Positions are (y rearward, z up) from the floor midway between the axles; x is from the middle.
- Tops the lift-out filter of a pool cleaner and completes its deck. Owners want to see the dirt.
- Seat: the body's rim, rising from z 241.5 at y -140 to 271 at y 88, round an outlet collar 98 mm across centred at y 82. In the hand hold at the front it dips to z 226 over x ±55; inside it lies the filter's well, up to 229 mm wide.
- Filter collar below: five 3.5 mm screws from underneath, at x ±76 (-66, 256), x ±75 (46, 268) and x 0 (4, 265).
- Carrying handle: folds flush into the top; 5 mm pins at (-27, 256), x 95 to 113 on both sides. Fingers need room under its grip near y -100.
- Handle catch: a leaf 22 x 3.2 mm at y -83.4, fixed from below at z 220.
- Carrying: the catch pulls up with 150 N; each pin presses with 80 N.
- Sun, chlorine; air must escape on launching.
- 50,000 a year.

The lid must be clear and also carry the robot, so I choose polycarbonate, in a UV-stabilised grade because of the sun, and mould it in a polished tool. Its shell is 2.5 mm thick and continues the deck's curves.

The top is folded down into a trough for the handle and a deeper basin for the fingers. These steps also stiffen it. Each pivot pin passes through both walls of the trough, so 80 N spreads over 2 x 2.5 x 5 mm, or 3.2 MPa. Two slides form those 5.3 mm holes. The catch sits in a pocket behind the basin, and a wall in front of it keeps the carrying fingers off.

Below, a skirt fits closely round the collar's top edge so that little dirt gets past the filter, and five posts take the screws. The rear edge stands 0.4 mm clear of the deck and is bevelled underneath, to slip past the deck's step on the way down. Four 2.5 mm vents at the high places let the air out.

CAD program (CadQuery, mm):

```python
"""Lid."""

import math
import cadquery as cq

WALL = 2.5
DRAFT, LEAST_DRAFT = math.tan(math.radians(0.7)), math.tan(math.radians(0.55))
BOSS_D = 7.5
PILOT_D = 2.7
PILOT_DEPTH = 12
SEAM_Z, SEAM_RISE = 215.5, 0.16
CORNER_BLEND = 14
SHOULDER_BLEND = 6
HULL_FRONT = [(0, -181, 10, 0), (32, -180, 10, 0), (62, -177.5, 10, 0), (90, -169, 8, 0), (112, -147, 4, 0), (128, -120, 3, 0)]
HULL_SIDE = [(99, -192, 2, 4), (116, -130, 2.5, 4.5), (126, -68, 5, 7), (129.5, -6, 7.5, 7), (124, 56, 7.5, 7), (109.5, 118, 5, 5), (80, 180, 6, 3)]
HULL_REAR = [(122, 124, 9, 0), (95, 146, 12, 0), (65, 159, 16, 0), (33, 164.5, 21, 0), (0, 166, 23, 0)]
TOP = [(-185, 236, (70, 234), (84, 242), (103, 233)), (-130, 256, (70, 253), (85, 264.5), (111, 254)), (-80, 269, (69, 265), (84, 275.5), (117, 264)),
       (-30, 279.5, (68, 273), (83, 283), (119, 272)), (20, 283, (66, 277), (81, 286.5), (118, 275.5)), (70, 283, (62, 278), (77, 288), (114, 277)),
       (120, 280.5, (57, 278), (70, 287.5), (104, 277)), (170, 277, (53, 276), (62, 284), (88, 275))]
NOTCH = [(-190, 65, 204), (-139, 46, 203)]  # the hand hold: (y, half width of its floor, z of its floor)
NOTCH_LEAN = 0.43
RIM = ((-220, 241.5), [(-140, 241.5), (-109, 247.5), (-77, 254.5), (-44, 260), (-12, 265), (30, 268.5), (88, 271)])  # where the lid sits
RIM_DIP = [(55, 226), (70, 245)]
WELL = [(0, -135), (97, -135), (111, -113), (114.5, -60), (114.5, 2), (94, 2), (94, 67), (57, 67), (24, 31.5), (0, 31.5)]
PUMP_Y = 82
COWL_FLANGE_D = 91
LID_PLAY, LID_SEAT = 0.4, 0.1
LID_LEAD, LID_LEAD_Z, LID_LEAD_HALF = 1.6, 274.5, 100  # the bevel under its rear edge takes it past the deck's step and the outlet
LID_RUNNER_X, LID_RUNNER = 82, [(62, 234), (63.8, 234), (66.4, 246), (66.9, 295), (62, 295)]  # two ribs take its skirt past the well's rear edge
LID_LAND = [(55, -152), (67.5, -152), (66.8, -148), (59, -138.5), (55, -138.5)]  # blunts its edge where the hand hold meets the rim's dip
HANDLE = [(0, -113), (69, -113), (93, -129), (106, -110), (109, -84), (109, -4.8), (98, -4.8), (98, -77), (90, -84), (69, -86), (0, -87)]
HANDLE_SWING = (4.5, 3.8, 1.6, 1.3)  # room behind the grip's last four corners
HANDLE_BED = [(-140, 242), (-46, 261)]
PIVOT = (-27, 256)
PIVOT_PIN_D = 5
PIVOT_X = 104
CHEEK = [(-50, 257.6), (-40, 247), (-16, 247), (-9, 268), (20, 268)]
BASIN, BASIN_REAR = [(37, 231), (45, 240), (63, 240), (92, 277)], -86
BADGE_Y, BADGE_SIZE, BADGE_DEPTH, LID_BEAD = 7, (30, 34), 0.5, 1.5
VENTS, VENT_D = [(22, 13), (79, 56)], 2.5  # at the crown and in the rails, they let the air out when the robot is put in
CORNER_GUARD_AT, CORNER_GUARD_D = (88, -116), 30
CATCH_WIDTH = 22
CATCH_Y = -83.4
CATCH_HEAD = 3.2
CATCH_FLOOR = 220
CATCH_POCKET, CATCH_GUARD_Z = (-85.5, -76), 254  # a wall keeps the carrying fingers off the leaf
BASKET_TOP = 214
BASKET_HALF = (63, 88)
BASKET_REAR = (0, 62)
COLLAR_FRONT = (-90, -112)
BAY = [(0, 16), (18.5, 16), (98, 100)]  # the canister's rear wraps round the outlet
COLLAR_TOP = [(-135, 227), (-80, 227), (-50, 248), (110, 258)]
COLLAR_LAP = 8
LID_SCREWS = [(76, -66, 256), (75, 46, 268)]
LATCH_SCREW = (0, 4, 265)  # under the badge, it leads the latch's pull into the lid


def faired(*runs):
    """A closed outline through evenly spaced points in space, for lofts: each run is one curve."""
    edges = []
    for run, following in zip(runs, runs[1:] + runs[:1]):
        if len(run) > 1:
            edges.append(cq.Edge.makeSpline([cq.Vector(p) for p in run], parameters=list(range(len(run)))))
        if math.dist(run[-1], following[0]) > 1e-6:
            edges.append(cq.Edge.makeLine(cq.Vector(run[-1]), cq.Vector(following[0])))
    return cq.Wire.assembleEdges(edges)


def flip(points):
    return [(-x, *rest) for x, *rest in reversed(points)]


def whole(half):
    """A symmetric outline from its +x half."""
    half = [p for p in half if p[0]]
    return half + flip(half)


def both_sides(places):
    return [(side * x, *rest) for x, *rest in places for side in (1, -1)]


def oblong(x, y, length, width):
    return [(x - length / 2, y - width / 2), (x + length / 2, y - width / 2), (x + length / 2, y + width / 2), (x - length / 2, y + width / 2)]


def grown(points, by):
    """An anticlockwise polygon with each side moved outward."""
    moved = []
    for before, here, after in zip(points[-1:] + points[:-1], points, points[1:] + points[:1]):
        a, b = ((cq.Vector(q) - cq.Vector(p)).normalized().cross(cq.Vector(0, 0, 1)) for p, q in ((before, here), (here, after)))
        corner = cq.Vector(here) + (a + b) * (by / (1 + a.dot(b)))
        moved.append((corner.x, corner.y))
    return moved


def drafted(points, start, end, lean=DRAFT, grow=0, radius=0):
    """A prism on a polygon, which widens by lean a millimetre from start to end."""
    wires = []
    for z, by in ((start, grow), (end, grow + lean * abs(end - start))):
        wire = cq.Wire.makePolygon([cq.Vector(x, y, z) for x, y in grown(points, by)], close=True)
        wires.append(wire.fillet2D(radius + by, wire.Vertices()) if radius else wire)
    return cq.Workplane(obj=cq.Solid.makeLoft(wires, True))


def pin(d, tip, root, at=(0, 0), lean=DRAFT):
    """A drafted boss or core pin: d across at its tip, and wider toward its root."""
    length = abs(root - tip)
    way = cq.Vector(0, 0, math.copysign(1, root - tip))
    return cq.Workplane(obj=cq.Solid.makeCone(d / 2, d / 2 + lean * length, length, cq.Vector(*at, tip), way))


def pilot(d, mouth, floor, at=(0, 0)):
    """The cored hole of a thread-forming screw: d across at half its depth."""
    return pin(d - LEAST_DRAFT * abs(floor - mouth), floor, mouth, at, LEAST_DRAFT)


def across(*points, half=200):
    """A side-view outline drawn across the robot."""
    return cq.Workplane("YZ", origin=(-half, 0, 0)).polyline(points).close().extrude(2 * half)


def along(half, front, rear):
    """A symmetric front-view outline drawn along the robot."""
    return cq.Workplane("XZ", origin=(0, front, 0)).polyline(whole(half)).close().extrude(front - rear)


def beyond(line, level, lift=0):
    """All that lies between a side-view line, raised by lift, and a level above or below it."""
    return across(*[(y, z + lift) for y, z in line], (line[-1][0], level), (line[0][0], level))


def seam(y):
    return SEAM_Z + SEAM_RISE * y


def hull_line(points, height, inset, straight=False):
    """A stretch of the plan at a height over the seam. The upper shell leans in above it."""
    line = []
    for k, (x, y, above, _) in enumerate(points):
        before, after = points[max(k - 1, 0)], points[min(k + 1, len(points) - 1)]
        inward = cq.Vector(before[1] - after[1], after[0] - before[0]).normalized()
        bulge = above * (height / 50 if straight else (max(height, 0) / 50) ** 2)
        point = cq.Vector(x, y) + inward * (inset + 1.8 * height * DRAFT + bulge)
        line.append((point.x, point.y, seam(point.y) + height))
    return line


def hull(inset):
    front, rear = flip(HULL_FRONT[1:]) + HULL_FRONT, HULL_REAR + flip(HULL_REAR[:-1])
    sides, ends = [], []
    heights = range(-100, 81, 20)
    for height in heights:
        side = hull_line(HULL_SIDE, height, inset)
        sides.append(faired(side, flip(side)))
        height += {heights[0]: -2, heights[-1]: 2}.get(height, 0)
        corners = [[(150, y, seam(y) + height)] for y in (-100, 100)]
        ends.append(faired(hull_line(front, height, inset), *corners, hull_line(rear, height, inset, straight=True), *map(flip, reversed(corners))))
    body = cq.Solid.makeLoft(sides).intersect(cq.Solid.makeLoft(ends)).clean().Solids()[0]
    return body.fillet(CORNER_BLEND - inset, sorted(body.Edges(), key=lambda edge: edge.BoundingBox().zlen)[-4:])


def under_top(inset):
    """All that lies under the crowned deck and its two rails."""
    sections = []
    for y, middle, valley, crest, shoulder in TOP:
        at = lambda *points: [(x, y, z - 1.06 * inset) for x, z in points]
        rail = [crest, shoulder, (shoulder[0] + 28, shoulder[1] - 21)]
        foot = [(rail[-1][0], 90)]
        sections.append(faired(at(*flip([valley]), (0, middle), valley), at(*rail), at(*foot), at(*flip(foot)), at(*flip(rail))))
    return cq.Solid.makeLoft(sections)


def upper_body(inset):
    body = hull(inset).intersect(under_top(inset)).clean().Solids()[0]
    shoulders = [edge for edge in body.Edges() if edge.BoundingBox().zmin > SEAM_Z and abs(edge.positionAt(0.5).x) > 88]
    return cq.Workplane(obj=body.fillet(SHOULDER_BLEND - inset, shoulders))


def notch(inset):
    """The hand hold under the front of the lid."""
    sections = []
    for (y, half, floor), back in zip(NOTCH, (0, inset)):
        wall = [(half + 0.7 * inset, floor - inset), (half + 0.7 * inset + 100 * NOTCH_LEAN, floor - inset + 100)]
        sections.append(cq.Wire.makePolygon([cq.Vector(x, y + back + 0.03 * (z - floor), z) for x, z in whole(wall)], close=True))
    return cq.Workplane(obj=cq.Solid.makeLoft(sections, True))


def rim_dip(grow):
    """The rim dips in the hand hold, for the lid's front lip."""
    (x0, z0), (x1, z1) = RIM_DIP
    return along([(x0 + 0.5 * grow, z0 - grow), (x1 + 0.5 * grow, z1 - grow), (x1 + 0.5 * grow, 262)], -220, -125)


LID_POSTS = [*both_sides(LID_SCREWS), LATCH_SCREW]


def canister_plan():
    """The collar's outline."""
    half, front, rear = BASKET_HALF[1], COLLAR_FRONT[1], BASKET_REAR[1]
    (x0, y0), (x1, y1) = BAY[1:]
    return whole([(half, front), (half, rear), (x0 + (x1 - x0) * (rear - y0) / (y1 - y0), rear), (x0, y0)])


def trough(inset):
    """The lid's bed for the folded handle, open where its heels swing through."""
    (y0, z0), (y1, z1) = HANDLE_BED
    bed = [(y0, z0 - inset), *([(y, z + WALL - inset) for y, z in CHEEK] if inset else [(y1, z1), (y1 + 1, 230), (20, 230)])]
    plan = HANDLE[:-4] + [(x, y + room) for (x, y), room in zip(HANDLE[-4:], HANDLE_SWING)]
    return drafted(whole(plan), 235, 295, grow=0.2 + inset).intersect(beyond(bed, 310))


def basin(inset):
    """The room for the fingers under the handle's grip, and the pocket of its catch."""
    section = [(x + 0.45 * inset, z - inset) for x, z in BASIN] + [(BASIN[-1][0] + 0.45 * inset + 1, 300)]
    room = along(section, -200, -60).intersect(
        across((-210, 220), (BASIN_REAR + inset - 0.8, 220), (BASIN_REAR + inset + 0.8, 310), (-210, 310))
    )
    front, rear = CATCH_POCKET
    if not inset:
        room = room.cut(drafted(oblong(0, front, CATCH_WIDTH + 7, 4.6), CATCH_GUARD_Z, BASIN[0][1] - 1))
    return room.union(drafted(oblong(0, (front + rear) / 2, CATCH_WIDTH + 2, rear - front), CATCH_FLOOR - inset, 300, grow=inset))


def lid_body(inset):
    rear_y = RIM[1][-1][0] - LID_PLAY - inset
    body = upper_body(inset)
    if not inset:
        body = body.union(pin(COWL_FLANGE_D + 2 * (WALL + 4.4), 290, 270, (0, PUMP_Y)).intersect(under_top(-LID_BEAD)))  # the bead round the outlet
    return (
        body
        .cut(across((rear_y + 0.3, 100), (rear_y + 0.3, 260), (rear_y - 0.3, 300), (220, 300), (220, 100)))
        .cut(pin(COWL_FLANGE_D + 2 * (WALL + 1.2 + inset), 255, 300, (0, PUMP_Y)))
        .cut(notch(inset))
        .cut(basin(inset))
        .cut(trough(inset))
    )


def lid_zone():
    """The lid ends on the rim, and hangs free inside the well."""
    start, line = RIM
    return (
        cq.Workplane("YZ", origin=(-200, 0, LID_SEAT))
        .moveTo(*start)
        .lineTo(*line[0])
        .spline(line[1:], includeCurrent=True)
        .lineTo(line[-1][0], 320)
        .lineTo(start[0], 320)
        .close()
        .extrude(400)
        .union(rim_dip(-LID_PLAY))
        .union(drafted(whole(WELL[:5]), 215, 275, 0, grow=-0.8))
    )


def catch_slot():
    return drafted(oblong(0, CATCH_Y, CATCH_WIDTH + 0.2, CATCH_HEAD + 0.2), CATCH_FLOOR + 0.5, CATCH_FLOOR - WALL - 0.5)


def corner_guard():
    """A round wall with a rib, outside a front corner of the lid's skirt."""
    x, y = CORNER_GUARD_AT
    return (
        pin(CORNER_GUARD_D, BASKET_TOP, 280, (x, y), LEAST_DRAFT)
        .cut(pin(CORNER_GUARD_D - 3.6, 281, BASKET_TOP - 1, (x, y), LEAST_DRAFT))
        .union(drafted(oblong(x, y - CORNER_GUARD_D / 4 + 1.5, 1.3, CORNER_GUARD_D / 2 + 1), BASKET_TOP, 280, LEAST_DRAFT))
    )


def lid_lead_in():
    rear_y, rear_z = RIM[1][-1]
    edge, lean = rear_y - LID_PLAY + 0.1, LID_LEAD / (LID_LEAD_Z - rear_z)
    return across(
        (edge - LID_LEAD - lean, rear_z - 1), (edge + 2, rear_z - 1), (edge + 2, LID_LEAD_Z), (edge, LID_LEAD_Z), half=LID_LEAD_HALF
    ).union(pin(COWL_FLANGE_D + 2 * (WALL + 1.3), LID_LEAD_Z, 266, (0, PUMP_Y), 0.3))


inside = lid_body(WALL / 2)
lid = (
    lid_body(0)
    .intersect(lid_zone())
    .cut(lid_body(WALL))
    .cut(lid_lead_in())
    .cut(drafted(LID_LAND, RIM_DIP[0][1], RIM_DIP[1][1]).mirror("YZ", union=True))
)

plan = [(x, y + 0.5 * (y < 0)) for x, y in canister_plan()]  # the skirt fits closely round the collar's top edge, so that little dirt gets past the filter
runner = across(*LID_RUNNER).intersect(drafted(oblong(LID_RUNNER_X, BASKET_REAR[1], 1.2, 20), BASKET_TOP, 296, LEAST_DRAFT))
skirt = (
    drafted(plan, BASKET_TOP, 295, LEAST_DRAFT, grow=2.4)
    .union(corner_guard().mirror("YZ", union=True))
    .intersect(beyond(COLLAR_TOP, 310, -COLLAR_LAP))
    .union(runner.mirror("YZ", union=True))
    .cut(drafted(plan, BASKET_TOP - 1, 296, -LEAST_DRAFT, grow=0.9))
)
lid = lid.union(skirt.intersect(inside))

for x, y, z in LID_POSTS:
    lid = lid.union(pin(BOSS_D, z, 295, (x, y)).intersect(inside))
for x, y, z in LID_POSTS:
    lid = lid.cut(pilot(PILOT_D + 0.1, z, z + PILOT_DEPTH + 1, (x, y)))

pivot = cq.Workplane("YZ", origin=(PIVOT_X - 10, 0, 0)).moveTo(*PIVOT).circle((PIVOT_PIN_D + 0.3) / 2).extrude(22)
badge = drafted(oblong(0, BADGE_Y, *BADGE_SIZE), 275, 290, radius=12).cut(under_top(BADGE_DEPTH))  # the bed for the maker's badge
vents = cq.Workplane("XY", origin=(0, 0, 272)).pushPoints(both_sides(VENTS)).circle(VENT_D / 2).extrude(23)
lid = lid.cut(pivot.mirror("YZ", union=True)).cut(catch_slot()).cut(badge).cut(vents)

result = lid
```
